- Closes the underside of a welded robot pedestal and carries the tray with its electrical controls.
- Datum: the pedestal's vertical axis; x points forward.
- Four 30 mm square tubes surround it. Their inner faces stand at x = 192.5 and -195, and at y = ±192.5.
- Corner posts, 35 square, have their inner faces at ±190 in both directions.
- The tray is held at x = ±172, y = -166 and -30 by M5 blind rivet nuts: body 6.9, for sheet of 0.5 to 3 mm. Two rubber pads support it at x = ±150, y = 160.
- Tray and controls weigh about 14 kg.
- A flat door frame stands on its edge at y = -192.5 and is joined to it.
- Indoors, with grinding dust; the pedestal is coated after welding.
- 300 a year.

This is a plate that must fill a rectangle of tubes and take four rivet nuts. I cut it by laser from 3 mm S235, which welds to the tubes and is the thickest sheet that these nuts accept. The load of 14 kg, about 140 N, is small for it.

The outline is 387.5 x 385 and runs right up to the tubes' inner faces, so the edges can be welded without a strip to bridge a gap. It reaches 2.5 mm further to the rear, because the rear tube stands that much further out. Each corner has a notch that leaves 0.5 mm to the post, so the posts don't hold the plate off the tubes.

The four holes are 7 mm for the nuts' 6.9 mm bodies. That leaves no room for paint: a coat of 0.06 mm would narrow them to 6.88 mm and thicken the sheet to 3.12 mm, too tight and too thick for the nuts. So I have each hole closed with two 12 mm discs of heat-resistant tape, one on each face, while the pedestal is coated. They are 2 mm wider than the nut's 10 mm head, and the 1 mm ring that stays bare round it does no harm indoors. The rubber pads are stuck on and need no holes. There are no folds: the tubes already stiffen all four edges.

CAD program (build123d, mm):

```python
"""Floor."""

from build123d import *

WAYS = {"+X": (1, 0, 0), "-X": (-1, 0, 0), "+Y": (0, 1, 0), "-Y": (0, -1, 0), "+Z": (0, 0, 1), "-Z": (0, 0, -1)}
POINT = 0.3  # height of a drill's point, in diameters


def face(way, level=0, point=(0, 0)):
    """The plane that looks along way, at that level of its axis; point gives the two other coordinates in the order x, y, z."""
    origin = list(point)
    origin.insert("XYZ".index(way[1]), level)
    return Plane(tuple(origin), x_dir=(0, 1, 0) if way[1] == "X" else (1, 0, 0), z_dir=WAYS[way])


def grid(across, along):
    return [(a, b) for a in across for b in along]


NUT_HOLE = 7  # no room for paint: masked on both faces, 12 across, when the pedestal is coated
BOX = 450
POST = 35
RAIL = 30
POST_AT = (BOX - POST) / 2
FLOOR = 3
REAR_SHIFT = (POST - RAIL) / 2  # the rear tube lies flush with the posts' outer faces, and its welds are ground flat
TRAY_SCREWS = grid((-172, 172), (-166, -30))


def spin(points, on=Plane.XY, mode=Mode.ADD, rounds=()):
    """Revolves a half section (r, z) about the normal of a plane; rounds are (corner number, radius)."""
    with BuildSketch(Plane(on.origin, x_dir=on.x_dir, z_dir=-on.y_dir)) as half:
        with BuildLine():
            Polyline(*points, close=True)
        make_face()
        for corner, radius in rounds:
            fillet(half.vertices().sort_by_distance(points[corner])[0], radius)
    return revolve(half.sketch, Axis(on.origin, on.z_dir), mode=mode)


def drill(*patterns):
    """Cuts patterns of holes: threads at their major diameter, blind holes with the drill's point."""
    for holes in patterns:
        r, (pilot, deep) = holes.d / 2, holes.drilled()
        if holes.cone:
            section = [(0, 0), (holes.cone / 2, 0), (r, r - holes.cone / 2)]
        elif holes.sink[0]:
            section = [(0, 0), (holes.sink[0] / 2, 0), (holes.sink[0] / 2, -holes.sink[1]), (r, -holes.sink[1])]
        else:
            section = [(0, 0), (r, 0)]
        section.append((r, -holes.depth))
        if holes.kind in ("tap", "dowel"):
            section += [(pilot / 2, -holes.depth), (pilot / 2, -deep)]
        section.append((0, -deep - POINT * pilot * (holes.kind in ("tap", "dowel", "blind"))))
        with BuildPart(mode=Mode.PRIVATE) as cutter:
            spin(section)
        with Locations(*[face(holes.way, holes.level, p) for p in holes.points]):
            add(cutter.part, mode=Mode.SUBTRACT)


def round_holes(points, d):
    with Locations(*points):
        Circle(d / 2, mode=Mode.SUBTRACT)


def plate(blank, thickness, *patterns):
    with BuildPart() as piece:
        extrude(blank, thickness, dir=(0, 0, 1))
        drill(*patterns)
    return piece.part


def floor_blank():
    with BuildSketch() as blank:
        with Locations((-REAR_SHIFT / 2, 0)):
            Rectangle(2 * POST_AT - RAIL + REAR_SHIFT, 2 * POST_AT - RAIL)
        with GridLocations(2 * POST_AT, 2 * POST_AT, 2, 2):
            Rectangle(POST + 1, POST + 1, mode=Mode.SUBTRACT)
        round_holes(TRAY_SCREWS, NUT_HOLE)
    return blank.sketch


result = plate(floor_blank(), FLOOR)
```
